Last gear in the drive of a robot vacuum cleaner's brush roller. It turns the roller at 715 rpm with 0.03 N m, 0.08 at a jam, and must let the owner pull the roller out lengthwise and push it back.

Datum: gear's axis = z, mm.

- Drive: a 10-tooth pinion, module 0.6, 20°, profile shift +0.4, 13.5 away, with its teeth from z −5.5 to 0.5. The gear needs 35 teeth. In one piece with the pinion, a wheel 18.7 across turns from z 0.5 to 4, so there the hub must stay within a radius of 4.1.
- Roller: a square end that reaches in from above down to z 5.5. It tapers from 4.04 across at z 12.5 to 3.89 at its tip.
- Gear case: a plain nylon bore, 7.84 across at z 4.6, tapering to 7.71 at z 10.8, where a shoulder with a 6.4 hole ends it.
- Cover: a nylon face at z −6 with a bore 4.15 across, down to z −9.

There is no room for separate bearings, and fine dust gets in. 60,000 a year.

Acetal runs well on nylon, so the gear carries its own journals and is moulded in one piece. The upper hub fits the tapered bore with 0.13 mm of play. A 4 mm stub turns in the cover.

The teeth are 5.5 mm wide with a shift of −0.4, which matches the pinion at the 13.5 mm centre distance. A jam puts 0.08/0.0105 = 7.6 N on them, about 8 MPa.

The hub holds a square socket, 4.24 mm at the mouth and slightly tapered, so the roller's end finds its way in and grips over 5 mm. At the socket's corners about 0.8 mm of hub remains; a 5.5 mm square would break through.

Between rim and hub the gear is cored to a 1.8 mm web, which keeps sections even and the teeth round. All teeth lie in one mould half, so no parting line crosses them.

The part in CadQuery (millimetres):

```python
"""Roller gear."""

import math
import cadquery as cq

RIB_DRAFT = 0.6  # degrees, ribs and bosses
MODULE = 0.6
SHIFT = 0.4
THINNING = 0.06
ROLLER_TRAIN = ((35, 10), (30, 10), (30, 25))  # 12.6 : 1
OUTPUT_FACE = 5.5
LEVEL = 4
END_PLAY = 0.2
WEB = 1.8
GEAR_RIM = 1.7
HUB_D = 7.6
SQUARE = 4


def sin(angle):
    return math.sin(math.radians(angle))


def cos(angle):
    return math.cos(math.radians(angle))


def tan(angle):
    return math.tan(math.radians(angle))


def post(x, y, d, z0, z1, draft=RIB_DRAFT):
    """A round boss or cored hole, d across at z0."""
    height = abs(z1 - z0)
    return cq.Workplane(obj=cq.Solid.makeCone(d / 2, d / 2 - height * tan(draft), height, cq.Vector(x, y, z0), cq.Vector(0, 0, z1 - z0)))


def teeth(count):
    """Outline of a wheel with involute teeth, one of them on +x."""
    pitch = MODULE * count / 2
    base, root = pitch * cos(20), pitch - MODULE * (SHIFT + 1.25)
    tip = pitch + MODULE * (1 - SHIFT)
    start = max(base, root)
    middle = (start + tip) / 2

    def involute(r):
        return math.sqrt((r / base) ** 2 - 1) - math.acos(base / r)

    def half(r):
        thickness = MODULE * (math.pi / 2 - 2 * SHIFT * tan(20)) - THINNING
        return math.degrees(thickness / 2 / pitch + involute(pitch) - involute(max(r, base)))

    outline = cq.Workplane("XY")
    for k in range(count):

        def at(r, side):
            a = 360 * k / count + side * half(r)
            return r * cos(a), r * sin(a)

        outline = outline.lineTo(*at(root, -1)) if k else outline.moveTo(*at(root, -1))
        if start > root:
            outline = outline.lineTo(*at(start, -1))
        outline = (
            outline.threePointArc(at(middle, -1), at(tip, -1))
            .lineTo(*at(tip, 1))
            .threePointArc(at(middle, 1), at(start, 1))
        )
        if start > root:
            outline = outline.lineTo(*at(root, 1))
    return outline.close()


def gear_rim(count):
    """Radius of the middle of the rim under the teeth."""
    return MODULE * (count / 2 - SHIFT - 1.25) - GEAR_RIM / 2


def gear_wheel(count, face, hub):
    """Teeth from z = 0 down, on a web that is cored from below."""
    core = (
        cq.Workplane("XY", origin=(0, 0, -face))
        .circle(gear_rim(count) - GEAR_RIM / 2)
        .circle(hub / 2)
        .extrude(face - WEB)
    )
    return teeth(count).extrude(-face).cut(core)


top = 3 * LEVEL - 1.2 - END_PLAY

hub = cq.Workplane("XY", origin=(0, 0, -OUTPUT_FACE - 0.3)).circle((HUB_D - 0.6) / 2).extrude(0.3)
pivot = cq.Workplane("XY", origin=(0, 0, -OUTPUT_FACE - 3.3)).circle(4 / 2).extrude(3.3)
socket = (
    cq.Workplane(cq.Plane(origin=(0, 0, top), xDir=(1, 0, 0), normal=(0, 0, -1)))
    .rect(SQUARE + 2 * 0.12, SQUARE + 2 * 0.12)
    .extrude(6.5, taper=RIB_DRAFT)
)

result = (
    gear_wheel(ROLLER_TRAIN[0][0], OUTPUT_FACE, HUB_D - 0.6)
    .union(post(0, 0, HUB_D + 0.2, 0, top))
    .union(hub)
    .union(pivot)
    .cut(socket)
    .cut(post(0, 0, 3.6, top - 6.5, -4))
)
```
